Four screws hold the lid of a sealed outdoor robot. We need the threaded piece that each one enters. Heights are from the top of the hull's flange.
- It is fixed for good in a 10.2 mm hole in the 1.5 mm steel flange.
- The lid's underside must come to rest at +3.3 mm, whatever the screw's torque, so that the foam gasket round it is squeezed evenly.
- The gasket leaves a 14 mm hole.
- The screw is M4 and its tip reaches 8.3 mm below the lid's underside.
- No water may pass along the thread into the hull.
- If someone lifts the laden robot by its load, two of these take 180 N each.
- All four threads must line up with the lid's holes after the hull is welded.
- Quantity: 600 a year.

The piece is both nut and stop. I turn it from S235 bar, which welds to the flange without trouble.

A head of 13 mm, 3.3 mm high, stands on the flange and sets the lid's height; it leaves 0.5 mm all round to the gasket. The 10 mm shank drops through the flange's hole and is welded there. At 17 mm overall it is longer than the thread needs, because the hole is blind: drilled 12 mm deep and tapped for 9.5, it leaves 5 mm of solid steel below, so no water gets through. The screw's tip stops 1.2 mm short of the thread's end.

The 180 N pull puts only 20 MPa on an M4 thread's 8.8 mm² section. The hole is drilled and tapped after welding, from one jig for all four, since welding would shift threads cut beforehand.

The model, in FreeCAD:

```python
"""Lid boss. A blind M4 nut, welded into the flange and then drilled and tapped from a jig; its head is the stop for the lid"""

import FreeCAD as App
import Part
from FreeCAD import Vector

gasket_gap = 3.3
boss_d, boss_head, boss_l, boss_drilled, boss_tapped = 10, 13, 17, 12, 9.5

top = Vector(0, 0, gasket_gap)
down = Vector(0, 0, -1)

head = Part.makeCylinder(boss_head / 2, gasket_gap, top, down)
shank = Part.makeCylinder(boss_d / 2, boss_l, top, down)
boss = head.fuse(shank).removeSplitter()

boss = boss.cut(Part.makeCylinder(4 / 2, boss_tapped, top, down))
boss = boss.cut(Part.makeCylinder(3.3 / 2, boss_drilled, top, down))

result = boss.removeSplitter()
Part.show(result)
```
